Rear cover for a hollow-shaft motor, 98 mm across. The seam with the case is zero; rearward is positive.

- Case: 85.08 mm bore, free outside 82 mm for 2.5 mm ahead of the seam, and four M3 threads on a 91.5 mm circle at 45°.
- Stator and rotor: fill the case to 82 mm across and up to 1.3 mm, with posts under the circuit board's rim.
- Bearing: 52 x 7 mm, from 1.7 to 8.7 mm, sliding. A wave washer, 0.8 mm as fitted, and a shim of at least 0.2 mm go behind it.
- Shaft: 40 mm, ending at 9 mm.
- Circuit board: 56.5 mm inside and 81.2 mm outside, from 2.3 to 3.3 mm, with tabs up to 5.3 mm.
- Phase leads: three of 2.1 mm, starting 34.8 mm from the axis, 5 mm apart, and leaving sideways at 0°.
- Sensor leads: leave rearward, 34 mm from the axis at -60°, in a grommet for a 5.5 mm hole.
- Encoder bracket: centred in a 46 mm hole, with M3 threads on a 70 mm circle at 0°, 90°, 180° and 270°.

The leads are sealed with silicone. 400 a year.

An encoder thread sits at 0°, right where the phase leads leave, so the back must stay closed there. I mill a bay 13 mm wide from inside, where the three leads draw together, and let them out side by side through a slot 8 mm wide and 4.5 mm deep at the seam.

Bearing and board overlap in length, so the bearing's boss has to fit within the board's 56.5 mm hole. At 55 mm outside it clears the board by 0.75 mm and keeps a 1.5 mm wall round the seat. The pocket ends at 9.7 mm, which takes bearing, washer and the thinnest shim.

The room round the boss is 6.5 mm deep. With 12.7 mm in all, 6.2 mm of floor remains for blind M3 threads. The piece is turned from 6061 bar, with spigot and seat in one chucking, and then milled. Notches in the rim sink the screw heads below the back.

CAD program (CadQuery, mm):

```python
"""Hollow cap."""

import cadquery as cq
from math import cos, dist, radians, sin, tan

STACK_D = 85
CASE_D, CAP_L = 98, 12.7
EDGE = 0.3
BOLTS, BOLT_ANGLE = 4, 45  # both the mounting holes and the cap screws
SINK, DRILL_POINT = 0.2, 140  # a countersink reaches this far beyond its thread
NOTCH_W, NOTCH_DEPTH = 7, 4
CUP_BORE = STACK_D + 0.08  # room for epoxy
ROOM_D = 82.6  # round the coil ends and the board
SPIGOT_D, SPIGOT_L = CUP_BORE - 0.02, 2  # a push fit, which centres the rear bearing in the stator's bore
CAP_ROOM, BOSS_AT = 6.5, 2  # the cap's floor and the face of its bearing boss, behind the seam
ENCODER_TAPPED, ENCODER_DRILLED, ENCODER_ANGLE = 4, 4.8, 90  # blind M3 holes in the cap's back for the user's encoder
SCREW_CIRCLE = 91.5
SCREW_HOLE = 3.4
SCREW_D = 3
SCREW_PITCH = 0.5
BEARING_W = 7
SEAT_PLAY = 0.02  # G6: the front outer ring is bonded in its seat, the rear one slides
SHIM_T = 0.2  # the thinnest, for bearings of full width and no play; up to 0.7 in steps of 0.1, chosen by gauge to give the washer its fitted height


class HOLLOW:
    cup_l = 38.3
    slot_w, slot_depth = 8, 4.5
    bearing_d = 52  # bearing 6808
    rear_mouth_d = 46
    encoder_circle, encoder_holes = 70, 4  # for the bracket of its read head, which the rear mouth centres
    rear_bearing, boss_d = 40, 55
    washer_t = 0.6
    end_float = 0.2
    bay_w, bay_to, bay_corner = 13, 46.5, 3.5  # the leads gather in here
    washer_at = rear_bearing + BEARING_W
    washer_h = washer_t + end_float
    shim_at = washer_at + washer_h


SENSOR_AT, SENSOR_ANGLE = 34, -60
BUSH_D = 5.5


def polar(r, angle):
    return r * cos(radians(angle)), r * sin(radians(angle))


def chamfered(corners):
    """The points (r, z) of a turned outline; a corner given as (r, z, size) is chamfered."""
    points = []
    for k, (r, z, *size) in enumerate(corners):
        if not size:
            points.append((r, z))
            continue
        for toward in (corners[k - 1], corners[(k + 1) % len(corners)]):
            share = size[0] / dist((r, z), toward[:2])
            points.append((r + (toward[0] - r) * share, z + (toward[1] - z) * share))
    return points


def section(corners):
    """The sketch that is revolved about z."""
    return cq.Workplane("XZ").polyline(chamfered(corners)).close()


def tapped_hole(d, pitch, tapped, drilled):
    """The room of a countersunk blind thread that runs from z = 0 toward +z."""
    core = (d - pitch) / 2
    point = core / tan(radians(DRILL_POINT / 2))
    return section(
        [(0, 0), (d / 2 + SINK, 0), (d / 2, SINK), (d / 2, tapped), (core, tapped), (core, drilled), (0, drilled + point)]
    ).revolve(360, (0, 0, 0), (0, 1, 0))


def cap_rim(m):
    """Spigot and seam face, which is the cap's z = 0."""
    return [(ROOM_D / 2, -SPIGOT_L), (SPIGOT_D / 2, -SPIGOT_L, EDGE), (SPIGOT_D / 2, 0), (CASE_D / 2, 0, EDGE)]


def cap_seat(m):
    """Pocket for the rear bearing, its shim and its wave washer, which goes flat before the rotor can reach the boss."""
    seat, bottom = (m.bearing_d + SEAT_PLAY) / 2, m.shim_at + SHIM_T - m.cup_l
    return [(seat, BOSS_AT, EDGE), (seat, bottom), (m.rear_mouth_d / 2, bottom)]


def cap_body(m):
    back = [(CASE_D / 2, CAP_L, EDGE), (m.rear_mouth_d / 2, CAP_L, EDGE)]
    cap = section([*cap_rim(m), *back, *reversed(cap_seat(m)), (ROOM_D / 2, BOSS_AT)]).revolve(360, (0, 0, 0), (0, 1, 0))
    room = (
        cq.Workplane("XY", origin=(0, 0, BOSS_AT))
        .circle(ROOM_D / 2)
        .circle(m.boss_d / 2)
        .extrude(CAP_ROOM - BOSS_AT)
    )
    cap = (
        cap.cut(room)
        .faces(">Z").workplane(origin=(0, 0, CAP_L))
        .polarArray(SCREW_CIRCLE / 2 + NOTCH_W / 2, BOLT_ANGLE, 360, BOLTS)
        .slot2D(2 * NOTCH_W, NOTCH_W)
        .cutBlind(-NOTCH_DEPTH)
        .faces(">Z").workplane(origin=(0, 0, CAP_L))
        .polarArray(SCREW_CIRCLE / 2, BOLT_ANGLE, 360, BOLTS)
        .hole(SCREW_HOLE)
    )
    thread = tapped_hole(SCREW_D, SCREW_PITCH, ENCODER_TAPPED, ENCODER_DRILLED).rotate((0, 0, 0), (1, 0, 0), 180).val()
    threads = (
        cq.Workplane("XY", origin=(0, 0, CAP_L))
        .polarArray(m.encoder_circle / 2, ENCODER_ANGLE, 360, m.encoder_holes)
        .eachpoint(lambda loc: thread.moved(loc), useLocalCoordinates=True)
    )
    return cap.cut(threads)


def hollow_bay():
    return (
        cq.Workplane("XY")
        .center(HOLLOW.bay_to - HOLLOW.bay_w / 2, 0)
        .rect(HOLLOW.bay_w, HOLLOW.bay_w)
        .extrude(CAP_ROOM, both=True)
        .edges("|Z")
        .fillet(HOLLOW.bay_corner)
    )


def hollow_slot():
    return (
        cq.Workplane("XY")
        .center(CASE_D / 2, 0)
        .rect(HOLLOW.slot_w, HOLLOW.slot_w)
        .extrude(HOLLOW.slot_depth)
    )


cap = (
    cap_body(HOLLOW)
    .cut(hollow_bay())
    .cut(hollow_slot())
    .faces(">Z").workplane(origin=(0, 0, CAP_L))
    .pushPoints([polar(SENSOR_AT, SENSOR_ANGLE)])
    .cskHole(BUSH_D, BUSH_D + 2 * SINK, 90)
)

result = cap
```
